Please design the second reduction gear of a small servo. It turns at up to 660 rpm on a 1.5 mm steel pin that rises from a 3.2 mm post; heights count from the post's top.

Below that top the post stands on a fixed bridge, 6.3 mm across, that reaches up to −2.2. The input comes in beside the bridge: a 9-tooth pinion, module 0.35, 20°, 4.15 mm over the tips, 0.73 thick, 9.15 mm away, from −4.0 to −1.75, with 9 N at stall. Its own wide wheel lies just under −4.0. The output is a 31-tooth wheel on that same neighbouring axis, module 0.45, 14.8 mm over the tips, from +3.6 to +6.3, with 31 N. Between the two, from −1.5 up, turns a pinion 6.7 mm wide.

Ratios: 43:9 in, 31:9 out. The cover's face is at +6.4. Greased, damp at times. Quantity: 60,000 a year.

The input mesh lies lower than the post's top, so the gear has to be hollow: a drum that drops over post and bridge, with the 43-tooth wheel round its foot and the 9-tooth pinion at its head. The drum is 9.4 mm outside with a wall of about 1.2, and clears the bridge by 0.3 mm or more.

The pinion's load is 31 / (2.7 × 0.45) = 26 MPa, or about 85 with tooth form and notch. Acetal yields at 65, so this is moulded in PA6-GF30, which bears about 110 when damp.

A 5.4 mm shroud under the pinion ties the lower ends of its teeth. The wheel is 1.6 mm thick and passes 0.4 mm under the neighbouring pinion. The 1.54 mm bore is 6.25 mm long, which keeps the gear upright. Three gates are sunk in dimples under the drum's wall, so no stub rubs on the wheel below.

CAD program (CadQuery, mm):

```python
"""Second gear. Wheel, a hollow drum that covers the bridge, and a pinion whose teeth stand on a shroud

z = 0 is the wheel's underside, 3.5 below the post's top. The constants for levels count from the servo's base, with the post's top at 27.8.
"""

import math
import cadquery as cq

ROOT_R = 0.4  # inside corners
TIP_ROOM = 0.25  # between tip and root, in modules


class Mesh:
    def __init__(self, module, pinion, wheel, centres, pinion_tip, wheel_tip, thickness, backlash, pinion_room=TIP_ROOM):
        self.module, self.pinion, self.wheel, self.centres = module, pinion, wheel, centres
        self.pinion_tip, self.wheel_tip = pinion_tip, wheel_tip
        self.thickness, self.backlash, self.pinion_room = thickness, backlash, pinion_room


PIN_CENTRES = 9.15
MESH_2 = Mesh(0.35, 9, 43, PIN_CENTRES, 4.15, 15.55, 0.73, 0.05)
MESH_3 = Mesh(0.45, 9, 31, PIN_CENTRES, 5.25, 14.8, 0.8, 0.06, 0.3)
PRESSURE_ANGLE = 20
RUN_PLAY = 0.04
THRUST_PLAY = 0.05
SMALL_LEAD_IN = 0.2
WHEEL_2_Z = (24.3, 25.9)
WHEEL_3_Z = (31.4, 34.1)
WEB, GATES = 1.2, 3
DRUM_D, SHROUD_D, SHROUD_TOP = 9.4, 5.4, 31  # of the second gear: over the bridge, and under its pinion's teeth
DRUM_GATE_RING, DIMPLE_2_D, DIMPLE_2_DEPTH = 9.4, 1.4, 0.3  # its gates are sunk
PIN_D = 1.5
GEAR_BORE = PIN_D + RUN_PLAY
POST_TOP = 27.8


def polar(r, angle):
    return (r * math.cos(angle), r * math.sin(angle))


def involute(angle):
    return math.tan(angle) - angle


def teeth(module, count, tip, root, thickness, turn):
    """Involute teeth between two radii, with fully rounded roots; one tooth lies on +x, or that many pitches on."""
    alpha, pitch = math.radians(PRESSURE_ANGLE), 2 * math.pi / count
    base, foot = module * count / 2 * math.cos(alpha), root

    def roll(r):
        return math.acos(min(base / r, 1))

    def half_angle(r):
        return thickness / (module * count) + involute(alpha) - involute(roll(r))

    # The foot of the flank is where the root's arc runs into it without a corner.
    for _ in range(30):
        gap = pitch / 2 - half_angle(foot)
        foot = (foot + root / (math.cos(gap) - math.sin(gap) * math.tan((math.pi / 2 - gap - roll(foot)) / 2))) / 2

    radii = [foot + (tip - foot) * (k / 6) ** 1.5 for k in range(7)]
    outline = cq.Workplane("XY").moveTo(*polar(foot, turn * pitch - half_angle(foot)))
    for k in range(count):
        middle = (k + turn) * pitch
        rising = [polar(r, middle - half_angle(r)) for r in radii]
        falling = [polar(r, middle + half_angle(r)) for r in reversed(radii)]
        outline = (
            outline.spline(rising[1:], includeCurrent=True)
            .threePointArc(polar(tip, middle), falling[0])
            .spline(falling[1:], includeCurrent=True)
            .threePointArc(polar(root, middle + pitch / 2), polar(foot, middle + pitch - half_angle(foot)))
        )
    return outline.close()


def pinion_of(mesh):
    root = mesh.centres - mesh.wheel_tip / 2 - mesh.pinion_room * mesh.module
    return teeth(mesh.module, mesh.pinion, mesh.pinion_tip / 2, root, mesh.thickness, 0)


def wheel_of(mesh, turn=0):
    """Its teeth take what the pinion's and the backlash leave of the pitch, at these centres."""
    alpha, span_d = math.radians(PRESSURE_ANGLE), mesh.module * (mesh.pinion + mesh.wheel)
    working = math.acos(span_d * math.cos(alpha) / (2 * mesh.centres))
    thickness = math.pi * mesh.module + span_d * (involute(working) - involute(alpha)) - mesh.thickness - mesh.backlash
    root = mesh.centres - mesh.pinion_tip / 2 - TIP_ROOM * mesh.module
    return teeth(mesh.module, mesh.wheel, mesh.wheel_tip / 2, root, thickness, turn)


def pin_socket(d, depth):
    """A plain bore from z = 0 upward, with its lead-in"""
    lead_in = cq.Solid.makeCone(d / 2 + SMALL_LEAD_IN, d / 2, SMALL_LEAD_IN)
    return cq.Workplane("XY").circle(d / 2).extrude(depth).union(lead_in)


z0, z1 = WHEEL_2_Z
hollow, height = POST_TOP + THRUST_PLAY - z0, WHEEL_3_Z[1] - z0

gear = (
    wheel_of(MESH_2)
    .extrude(z1 - z0)
    .union(cq.Solid.makeCone(DRUM_D / 2, DRUM_D / 2 - 0.15, hollow + WEB))
    .edges(">Z")
    .fillet(0.6)
    .union(cq.Workplane("XY").circle(SHROUD_D / 2).extrude(SHROUD_TOP - z0))
    .union(pinion_of(MESH_3).extrude(WHEEL_3_Z[1] - SHROUD_TOP).translate((0, 0, SHROUD_TOP - z0)))
    .cut(cq.Workplane(obj=cq.Solid.makeCone(DRUM_D / 2 - WEB + 0.05, DRUM_D / 2 - WEB - 0.1, hollow)))
)

# around the drum's foot on the wheel, and under the web
gear = (
    gear.edges("%CIRCLE")
    .filter(lambda edge: edge.IsClosed() and 0.01 < edge.Center().z <= hollow + 0.01)
    .fillet(ROOT_R)
)

dimple = cq.Solid.makeCone(DIMPLE_2_D / 2 + 0.1, DIMPLE_2_D / 2, DIMPLE_2_DEPTH)
dimples = (
    cq.Workplane("XY")
    .polarArray(DRUM_GATE_RING / 2, 180 / GATES, 360, GATES)
    .eachpoint(lambda place: dimple.moved(place))
)

result = gear.cut(dimples).cut(pin_socket(GEAR_BORE, height - hollow).translate((0, 0, hollow)))
```
